Two of these face each other in a 42 mm bore and turn a pinion between them; one design must serve both sides. Distances are from the pinion axis, with the valve shut.

- Pinion: 16 teeth, module 1.25, 25°, pitch radius 10; tooth bands from 9.5 below to 3 below and from 3 to 14.5 above the bore axis. Its lower journal starts below them.
- Stroke 15.7 mm outward, plus 0.9 mm at each end. The bore ends at 45.5 mm.
- Air: up to 10 bar, 1,385 N through the teeth; O-ring 38 × 2.
- A split plastic guide ring, 39.6 mm inside, 41.75 mm outside and 2.45 mm wide, carries the head in the bore.
- Four springs push back, up to 146 N each, on a 22.9 mm circle at 45°. Their 13.2 mm ends rest 21 mm out.
- An M5 stop screw on the bore axis with O-ring, washer and nut.
- A plastic safety key, 19 × 5.6 mm, level with the bore axis, and a plastic pad that bears on the bore behind the teeth; both need holding.
- 20,000 a year, low cost.

Head and rack are one A380 die casting, with the teeth formed by a slide and left as cast. At 20,000 a year this saves a joint and a gear operation. At 1,385 N a single tooth loaded at its tip sees about 117 MPa, against a yield near 160.

The rack is 35 mm long with a rounded back of 19.5 mm radius. Pockets lighten it and leave a central rib about 6 mm wide for bending. I estimate 152 MPa there, still to be tested. Its nose steps down to enter the other piston's rim.

The 41.5 mm head has four 14 mm spring pockets over a 2.5 mm floor. A seal groove level with them would leave a wall of about 0.8 mm, so a 2 mm rim carries it further inward.

Only the head's outside, the stop screw's thread and gland, and two 3 mm peg holes are machined. One hole goes through and serves both key and pad; the other is blind, which keeps the rib's back whole.

CAD program (build123d, mm):

```python
"""Piston: z outward from the inner face of its head, which is 18.5 mm from the pinion axis with the valve shut.

x and y start at the bore axis, y up, the rack toward -x. BORE_Z and TEETH_LOW are heights above the body's underside.
"""

from math import cos, pi, radians, sin, tan
from build123d import *

BORE = 42
BORE_Z = 29
M5 = 5
CAP_DRAFT = 1.5
MODULE = 1.25
TEETH = 16
PRESSURE_ANGLE = 25  # no undercut, and broad roots for the cast racks
RACK_BACKLASH = 0.06  # off the rack's cast teeth; the pinion's own backlash and the pad's play add to it
ROOT_FILLET = 0.3 * MODULE
TOOTH_PITCH = pi * MODULE
TOOTH_PHASE = -90 / TEETH  # a quarter pitch: each rack's last tooth is just past the pitch point when the valve is open
PITCH_RADIUS = MODULE * TEETH / 2
TRAVEL = radians(PITCH_RADIUS)  # mm of piston a degree
TEETH_LOW = 19.5
KEY_GROOVE = M5 + 1  # the gap between the pinion's tooth bands, which takes the keys and the stop screws' tips; the rack's channel for its key is as wide
CHAMFER = 0.5
PISTON_X = 18.5  # inner face, valve shut
HEAD = 41.5
HEAD_LENGTH = 9.5
HEAD_FLOOR = 2.5
RIM, RIM_BORE, RIM_DRAFT = 2, 35.6, 7  # the rim stands toward the pinion and carries the seal clear of the spring pockets
PISTON_SEAL_GROOVE = (38.7, -0.8, 2.6)
PISTON_GUIDE_GROOVE = (39.6, 3.3, 2.7)
RACK_LENGTH = 35
RACK_HALF = 14.5
RACK_DRAFT = 1
RACK_BACK = 19.5  # radius
RACK_NOSE = (17.2, 2.2)  # radius and length of the end that enters the other piston's rim
RACK_FACE = PITCH_RADIUS - MODULE
RACK_ROOT = PITCH_RADIUS + 1.25 * MODULE
RACK_GAPS = [-PISTON_X + TOOTH_PHASE * TRAVEL + k * TOOTH_PITCH for k in range(-4, 3)]
RACK_LOW = TEETH_LOW - BORE_Z - 0.5  # the teeth end here, above the pinion's lower journal
GUSSET = (12, 8, 3)  # reach, height, thickness
RACK_PLAIN = 10  # length without teeth
BACK_EDGE = 10  # the pockets behind the rack reach this far to each side of its rib
ROOT_POCKET, BACK_POCKET, LUG_POCKET = (-6.2, 5.4, 11, 5.5), (-17, 12, 15, 6), (-28, 6, 15, 6)  # middle, length, floor, and the rib that takes the rack's bending
POCKET_DRAFT = 3
CAST_CORNER = 0.6
STOP_BOSS = (9.5, 12.5, 6)  # tip, root, height
NUT_POCKET = 14
PEG = 3
PEG_HOLES = (LUG_POCKET[0], -20)
KEY_PEG = 4.2
PEG_DEPTHS = (BORE / 2 - RACK_ROOT, KEY_PEG + 0.3)  # the hole that key and pad share goes through; the other is blind and leaves the rib's back whole
SPRING_CIRCLE = 22.9
SPRING_SPOTS = [(SPRING_CIRCLE / 2 * cos(radians(a)), SPRING_CIRCLE / 2 * sin(radians(a))) for a in (45, 135, 225, 315)]
SPRING_POCKET = 14
CORE_CIRCLE = 30.6  # lightening pockets between the springs
CORE_POCKET = 3.5
PISTON_GLAND = (7.4, 1.9)  # counterbore: diameter and depth
ON_FLOOR = (Align.CENTER, Align.CENTER, Align.MIN)
HANGING = (Align.CENTER, Align.CENTER, Align.MAX)


def slope(angle):
    return tan(radians(angle))


def turned(*points):
    """A solid of revolution about z from (radius, z) points."""
    with BuildPart() as part:
        with BuildSketch(Plane.XZ):
            Polygon(*points, align=None)
        revolve(axis=Axis.Z)
    return part.part


def groove(outside, size):
    """The points of a groove (diameter, start, width) in a turned outline that runs upward."""
    floor, start, width = size
    return [(outside / 2, start), (floor / 2, start), (floor / 2, start + width), (outside / 2, start + width)]


def pocket(floor, depth, draft=POCKET_DRAFT, corner=CAST_CORNER):
    """A drafted round pocket with its floor on z = 0."""
    with BuildPart() as hollow:
        Cone(floor / 2, floor / 2 + depth * slope(draft), depth, align=ON_FLOOR)
        if corner:
            fillet(hollow.edges().sort_by(Axis.Z)[0], corner)
    return hollow.part


def back_floors(middle, length, floor, rib, grow=0):
    """The floors of one column of pockets behind the rack, facing -x."""
    with BuildSketch(Plane.ZY.offset(floor)) as floors:
        with Locations((middle, 0)), GridLocations(0, BACK_EDGE + rib / 2, 1, 2):
            RectangleRounded(length + 2 * grow, BACK_EDGE - rib / 2 + 2 * grow, 1.5 + grow)
    return floors.sketch


def back_pockets(column):
    floors = back_floors(*column)
    with BuildPart() as pockets:
        extrude(floors, amount=BORE / 2 - column[2], dir=(-1, 0, 0), taper=-POCKET_DRAFT)
        fillet(pockets.edges().group_by(Axis.X)[-1], CAST_CORNER)
    return pockets.part


def tooth_gap():
    """The gap between two rack teeth, with rounded roots."""
    half = (TOOTH_PITCH / 2 + RACK_BACKLASH) / 2
    at_root, at_face = half - 1.25 * MODULE * slope(PRESSURE_ANGLE), half + MODULE * slope(PRESSURE_ANGLE)
    with BuildSketch() as gap:
        Polygon((-RACK_ROOT, -at_root), (-RACK_FACE, -at_face), (-RACK_FACE, at_face), (-RACK_ROOT, at_root), align=None)
        fillet(gap.vertices().group_by(Axis.X)[0], ROOT_FILLET)
    return gap.sketch


def rack_back():
    """The round that bounds the rack from behind, stepped down at its nose."""
    nose, length = RACK_NOSE
    root, shoulder = nose + length * slope(RIM_DRAFT), length - RACK_LENGTH
    with BuildPart() as back:
        with BuildSketch(Plane.XZ) as outline:
            Polygon((0, 0), (RACK_BACK, 0), (RACK_BACK, shoulder + (RACK_BACK - root) * slope(RIM_DRAFT)), (root, shoulder), (nose, -RACK_LENGTH), (0, -RACK_LENGTH), align=None)
            fillet(outline.vertices().sort_by_distance((root, shoulder, 0))[0], CAST_CORNER)
        revolve(axis=Axis.Z)
    return back.part


def piston_casting(stock=0):
    """The piston as it leaves the die: teeth and pockets to shape, stock round the head."""
    tip_half = RACK_HALF - RACK_LENGTH * slope(RACK_DRAFT)
    reach, height, thickness = GUSSET
    gap, depth = tooth_gap(), HEAD_LENGTH - HEAD_FLOOR
    spring_pocket, core_pocket, nut_pocket = (pocket(size, depth) for size in (SPRING_POCKET, CORE_POCKET, NUT_POCKET))
    lightening = [back_pockets(column) for column in (ROOT_POCKET, BACK_POCKET, LUG_POCKET)]
    back = rack_back()
    outside = HEAD / 2 + stock
    head = turned((0, 0), (RIM_BORE / 2, 0), (RIM_BORE / 2 + RIM * slope(RIM_DRAFT), -RIM),
                  (outside + bool(stock) * (HEAD_LENGTH + RIM) * slope(CAP_DRAFT), -RIM), (outside, HEAD_LENGTH), (0, HEAD_LENGTH))
    with BuildPart() as piston:
        # Rack with its two gussets
        with Locations((-RACK_FACE, 0, 0)):
            Box(BORE, BORE, RACK_LENGTH, align=(Align.MAX, Align.CENTER, Align.MAX))
        add(back, mode=Mode.INTERSECT)
        with BuildSketch(Plane.XZ):
            Polygon((-RACK_FACE, 0), (-RACK_FACE, -height), (reach - RACK_FACE, 0), align=None)
        extrude(amount=RACK_HALF, both=True)
        with BuildSketch(Plane.YZ.offset(-RACK_FACE)):
            inner, lean = RACK_HALF - thickness, height * slope(POCKET_DRAFT)
            Polygon((-inner, 0), (-inner - lean, -height), (inner + lean, -height), (inner, 0), align=None)
        extrude(amount=reach, mode=Mode.SUBTRACT)
        with BuildSketch(Plane.XZ):
            Polygon((-RACK_FACE, 0), (-RACK_FACE, -RACK_PLAIN), (RACK_PLAIN * slope(POCKET_DRAFT) - RACK_FACE, 0), align=None)
        extrude(amount=RACK_HALF, both=True)
        with BuildSketch(Plane.YZ):
            Polygon((-RACK_HALF, 0), (-tip_half, -RACK_LENGTH), (tip_half, -RACK_LENGTH), (RACK_HALF, 0), align=None)
        extrude(amount=BORE, both=True, mode=Mode.INTERSECT)
        # Teeth in two bands, with the key's channel between them and a rebate under them
        with BuildSketch(Plane.XZ):
            with Locations(*[(0, z) for z in RACK_GAPS]):
                add(gap)
        extrude(amount=RACK_HALF, both=True, mode=Mode.SUBTRACT)
        with BuildSketch(Plane.XY.offset(RACK_GAPS[-1])):
            lean = (RACK_ROOT - RACK_FACE) * slope(2 * POCKET_DRAFT)
            for low, high in ((-KEY_GROOVE / 2, KEY_GROOVE / 2), (-BORE / 2, RACK_LOW)):
                Polygon((-RACK_ROOT, low), (-RACK_FACE, low - lean), (-RACK_FACE, high + lean), (-RACK_ROOT, high), align=None)
        extrude(amount=-RACK_LENGTH, mode=Mode.SUBTRACT)
        add(lightening, mode=Mode.SUBTRACT)
        # Head with its rim, the stop screw's boss and the spring pockets
        add(head)
        Cone(STOP_BOSS[0] / 2, STOP_BOSS[1] / 2, STOP_BOSS[2], align=HANGING)
        inner_face = piston.faces().filter_by(Plane.XY).filter_by_position(Axis.Z, -0.01, 0.01).sort_by(SortBy.AREA)[-1]
        fillet(inner_face.edges(), CAST_CORNER)
        with Locations((0, 0, HEAD_FLOOR)):
            add(nut_pocket, mode=Mode.SUBTRACT)
            with Locations(*SPRING_SPOTS):
                add(spring_pocket, mode=Mode.SUBTRACT)
            with PolarLocations(CORE_CIRCLE / 2, 4):
                add(core_pocket, mode=Mode.SUBTRACT)
    return piston.part


casting = piston_casting()
r, c = HEAD / 2, CHAMFER
turning = turned((r + 1, -RIM), (r + 1, HEAD_LENGTH), (r - c, HEAD_LENGTH), (r, HEAD_LENGTH - c),
                 *groove(HEAD, PISTON_GUIDE_GROOVE)[::-1], *groove(HEAD, PISTON_SEAL_GROOVE)[::-1], (r, c - RIM), (r - c, -RIM))
peg_holes = [turned((0, 0), (PEG / 2, 0), (PEG / 2, -depth), (0, -depth - PEG / 2 / slope(59))) for depth in PEG_DEPTHS]
with BuildPart() as piston:
    add(casting)
    with Locations((0, 0, HEAD_FLOOR)):
        CounterBoreHole(M5 / 2, PISTON_GLAND[0] / 2, PISTON_GLAND[1], HEAD_FLOOR + STOP_BOSS[2])
    for z, hole in zip(PEG_HOLES, peg_holes):
        with Locations(Location((-RACK_ROOT, 0, z), (0, 90, 0))):
            add(hole, mode=Mode.SUBTRACT)
    add(turning, mode=Mode.SUBTRACT)

result = piston.part
```
